An electric motor needs a plate on its side that shows its rating for as long as it runs, in process plants where it is hosed down; we build 2,500 motors a year, with one plate each. The plate lies on the flat tips of four cooling fins of the die-cast aluminium frame, each 2 mm wide, which run lengthwise at 11 mm and 22 mm above and below the plate's centre, and cooling air must still pass between them. Level with the fin tips are two 6 mm bosses, 35 mm to either side of the centre along the motor, each with a 2 mm hole for a grooved pin with a 3.8 mm head, and a raised lug on the frame begins 47 mm from the centre towards the fan.

Nothing loads this plate, so it only has to stay flat, readable and free of rust. I cut it by laser from 0.46 mm aluminium 5052-H32: the outline is flat, 2,500 a year need no punching die, and the cut edges don't rust when hosed.

It is 82 mm long and 44 mm high. The height brings its long edges onto the middle of the outer fins, so they are supported and the air channels stay open underneath. The length ends 6 mm short of the lug and leaves 66 mm between the pin heads for the text.

The two holes are 70 mm apart, to match the bosses. At 2.5 mm they give the 2 mm pins 0.25 mm all round for errors in the casting, and the 3.8 mm heads still cover them.  The corners are rounded to 3 mm so that they don't catch a hand or a cleaning cloth.

CAD program (FreeCAD, mm):

```python
"""Motor plate."""

import math

import FreeCAD as App
import Part
from FreeCAD import Vector

PLATE_T = 0.46
PLATE_HOLE = 2.5
MOTOR_PLATE_L = 82
MOTOR_PLATE_W = 44
MOTOR_PLATE_R = 3
MOTOR_RIVETS = 70


def polar(radius, angle):
    return radius * math.cos(math.radians(angle)), radius * math.sin(math.radians(angle))


def around(radius, count, start=0):
    return [polar(radius, start + k * 360 / count) for k in range(count)]


MOTOR_PLATE_RIVETS = around(MOTOR_RIVETS / 2, 2)


def holes(shape, places, diameter, depth, face_z):
    """Holes that go into a face."""
    tools = [
        Part.makeCylinder(diameter / 2, depth, Vector(x, y, face_z - depth))
        for x, y in places
    ]
    return shape.cut(tools)


width = MOTOR_PLATE_L
length = MOTOR_PLATE_W
radius = MOTOR_PLATE_R
rivets = MOTOR_PLATE_RIVETS

plate = Part.makeBox(width, length, PLATE_T, Vector(-width / 2, -length / 2, 0))
corners = [e for e in plate.Edges if e.BoundBox.ZLength > PLATE_T / 2]
plate = plate.makeFillet(radius, corners)
plate = holes(plate, rivets, PLATE_HOLE, PLATE_T, PLATE_T)

result = plate
Part.show(result)
```
